Fence panels round a robot cell hang between posts, and this is the upright at either edge of a panel, which runs from 200 to 2000 mm above the floor and weighs up to 23 kg. The posts have M6 threads 328 and 1852 mm up on two opposite faces, and 20 mm higher on the other two, so that the screws don't meet inside. Three 40 mm square rails, at the bottom, middle and top, end against it with an M6 thread in each end, and the edge of a 4 mm wire mesh has to be held along its length; 1200 a year.

Slotted 40 mm profile in 6063 already has the groove that takes the mesh, so the piece only needs sawing to 1800 mm, drilling and powder coating.

Three screws go through it into the rails, 880 mm apart, and two go the other way into the post. All heads sit in 11 mm counterbores, 12 mm deep, at the bottom of the slots. The rail screws are thus hidden against the post, and the panel closes up to it.

The two post holes lie 752 mm above the middle and 772 mm below it. On one pair of post faces they meet the threads at 1852 and 328 mm. Turned upside down, the same stile meets those 20 mm higher, so one piece serves all the fence's sides.

CAD program (CadQuery, mm):

```python
"""Stile. Its +x side lies against the post."""

import cadquery as cq

M6_CLEAR = 6.6
FENCE_H = 2000
PROFILE = 40
SLOT = 8.2
SLOT_DEPTH = 12
PANEL_Z = 200
HINGE_Z = (328, 1080, 1852)
STILE_BOLTS = HINGE_Z[::2]
STILE_L = FENCE_H - PANEL_Z
RAIL_STEP = (STILE_L - PROFILE) / 2
PANEL_MID = PANEL_Z + STILE_L / 2


def profile(size, length):
    """Slotted aluminium profile, series 8."""
    h = size / 2
    groove = [(h, SLOT / 2), (h - 4, SLOT / 2), (h - 4, 9), (h - 7, 9), (h - SLOT_DEPTH, 5.6)]
    side = [(h, 2 - h), *[(u, -v) for u, v in groove], *groove[::-1], (h, h - 2)]
    section = [(u * c - v * s, u * s + v * c) for c, s in ((1, 0), (0, 1), (-1, 0), (0, -1)) for u, v in side]
    return (
        cq.Workplane("XY", origin=(0, 0, -length / 2))
        .polyline(section)
        .close()
        .rarray(h + 9, h + 9, 2, 2)
        .rect(h - 14, h - 14)
        .extrude(length)
    )


rail_holes = [(0, z) for z in (-RAIL_STEP, 0, RAIL_STEP)]
holes = [(STILE_BOLTS[1] - PANEL_MID, 0), (STILE_BOLTS[0] - PANEL_MID, 0)]

result = (
    profile(PROFILE, STILE_L)
    .copyWorkplane(cq.Workplane("YZ", origin=(PROFILE / 2, 0, 0)))
    .pushPoints(rail_holes)
    .cboreHole(M6_CLEAR, 11, SLOT_DEPTH, PROFILE)
    .copyWorkplane(cq.Workplane("ZY", origin=(-PROFILE / 2, 0, 0)))
    .pushPoints(holes)
    .cboreHole(M6_CLEAR, 11, SLOT_DEPTH, PROFILE)
)
```
